Pulled 3.1 mm by a fixed E-core, this moving half of a 50 Hz magnet closes a contactor by drawing a plastic contact carrier with up to 8.4 N. From the centre of its back, the core's poles face it at 17.3: the centre one 9 wide and ground 0.15 short against remanence, the outer ones, which touch, from 12.5 to 18 off the axis, all 11 deep; the centre pole enters a bobbin bore of 9.4 x 11.4 with 0.14 mWb of peak flux, and a return spring 16.4 in diameter round that pole presses at 5.5 from the back. The carrier's T-key comes in from the front, square to the stroke, and is 3 long, centred on the axis, with a 1 mm lead-in beyond: its neck is 2.4 wide, its head 4.8 wide and 1.2 thick, starting 1.0 inside the back; guides stand 36.4 apart, and the poles must be free to settle flat.

Stamped 0.5 mm electrical steel, riveted into an 11 mm stack, keeps eddy currents low. The E outline matches the core's poles, and the outer ones are ground so that they meet squarely. The armature's three legs are equally long, so the core's short centre pole leaves a gap of 0.15 mm, which keeps remanence from holding the armature once the coil is off. At 36 mm across it has 0.2 mm play per side in the guides.

A T-slot in the back takes the key. It runs through the whole stack, so every sheet is alike and the key slides in from the front. The slot leaves the key 0.2 mm along the stroke and 0.4 mm to each side. The armature can therefore tilt until its poles lie flat, while the carrier keeps to its own guides.

The slot leaves 3.1 mm of the 5.5 mm yoke. It lies over the centre leg, where only part of the flux has turned into the yoke: about 1.3 T at the slot's edge. Two rivets sit 3 mm from the back, and the middle one at 7.5 mm, clear of the slot.

The model, in FreeCAD:

```python
"""Armature."""

import FreeCAD as App
import Part
from FreeCAD import Vector

PLAY = 0.2
CORE_Y = 18
STACK = 11
YOKE = 5.5
LEG = 11.8
CENTRE_LEG = 9
RIVET_D, RIVET_X, RIVET_Y = 2, 3, 13.5
KEY_LIP = 1
KEY_T = 1.2
KEY_NECK = 2.4
KEY_HEAD = 4.8
KEY_PLAY = 0.2
ARMATURE_RIVETS = [(RIVET_X, RIVET_Y), (YOKE + RIVET_D, 0), (RIVET_X, -RIVET_Y)]


def e_stack(rivets, centre_gap):
    """A stack of E laminations with its back on the y axis and its legs along x."""
    window = CORE_Y - YOKE - CENTRE_LEG / 2
    tip = YOKE + LEG
    inner = CENTRE_LEG / 2
    outer = inner + window
    points = [
        (0, -CORE_Y),
        (tip, -CORE_Y),
        (tip, -outer),
        (YOKE, -outer),
        (YOKE, -inner),
        (tip - centre_gap, -inner),
        (tip - centre_gap, inner),
        (YOKE, inner),
        (YOKE, outer),
        (tip, outer),
        (tip, CORE_Y),
        (0, CORE_Y),
        (0, -CORE_Y),
    ]
    profile = Part.makePolygon([Vector(x, y, -STACK / 2) for x, y in points])
    stack = Part.Face(profile).extrude(Vector(0, 0, STACK))
    holes = [Part.makeCylinder(RIVET_D / 2, STACK + 2, Vector(x, y, -STACK / 2 - 1)) for x, y in rivets]
    return stack.cut(holes)


def slot(x, length, width):
    """A cutter through the stack, centred on the x axis."""
    return Part.makeBox(length, width, STACK + 2, Vector(x, -width / 2, -STACK / 2 - 1))


armature = e_stack(ARMATURE_RIVETS, 0)
armature = armature.cut(slot(-KEY_LIP, 2 * KEY_LIP, KEY_NECK + 4 * PLAY))
armature = armature.cut(slot(KEY_LIP, KEY_T + KEY_PLAY, KEY_HEAD + 4 * PLAY))

result = armature.removeSplitter()
Part.show(result)
```
